- Job: holds the plastic deck of a benchtop analyzer at its height over the metal chassis.
- Datum: the chassis's top face, z = 0. The deck's underside is at z = 114.
- Chassis (3 mm aluminium) and deck (3 mm ABS) each have a 4.5 mm hole on the pillar's axis. At two of the three places a 2 mm bracket for the hood lies on the deck, under the same screw.
- Load: a 30 N push on the lid's handle comes down as up to 30 N of pull and 15 N sideways at the top.
- Room: 20 mm across, around the axis.
- Indoors, with occasional drips of reagent.
- 1,200 a year.

The pillar only has to set a height and take a screw at each end, so it is a length of 10 mm round 6061 bar, faced to 114 mm in the lathe. Facing makes both ends square and fixes the one size that matters.

Both ends are alike, with M4 threads 10 deep, so it can't go in upside down. If the deck gave no support, 15 N at the top would make 15 x 114 = 1,710 N mm at the foot. On a 10 mm bar with a 4 mm hole that is about 18 MPa, far below what 6061-T6 bears. The diameter is chosen for the seat instead: it leaves a ring of more than 2 mm round the deck's hole, so the pillar's end doesn't dig into the plastic. A 0.5 chamfer takes off the burr.

The model, in CadQuery:

```python
"""Pillar."""

import cadquery as cq

WALL = 3
DECK_Z = 144
FLOOR = 27
PILLAR_D = 10
PITCH = {2: 0.4, 2.5: 0.45, 3: 0.5, 4: 0.7, 5: 0.8, 6: 1}


def tapped(body, end, d, depth):
    """Blind threads; the tap drill goes three pitches further."""
    body = body.faces(end).workplane().hole(d, depth)
    return body.faces(end).workplane().hole(d - PITCH[d], depth + 3 * PITCH[d])


height = DECK_Z - WALL - FLOOR
pillar = (
    cq.Workplane("XY")
    .circle(PILLAR_D / 2)
    .extrude(height)
    .edges("%CIRCLE")
    .chamfer(0.5)
)
pillar = tapped(pillar, "<Z", 4, 10)
pillar = tapped(pillar, ">Z", 4, 10)

result = pillar
```
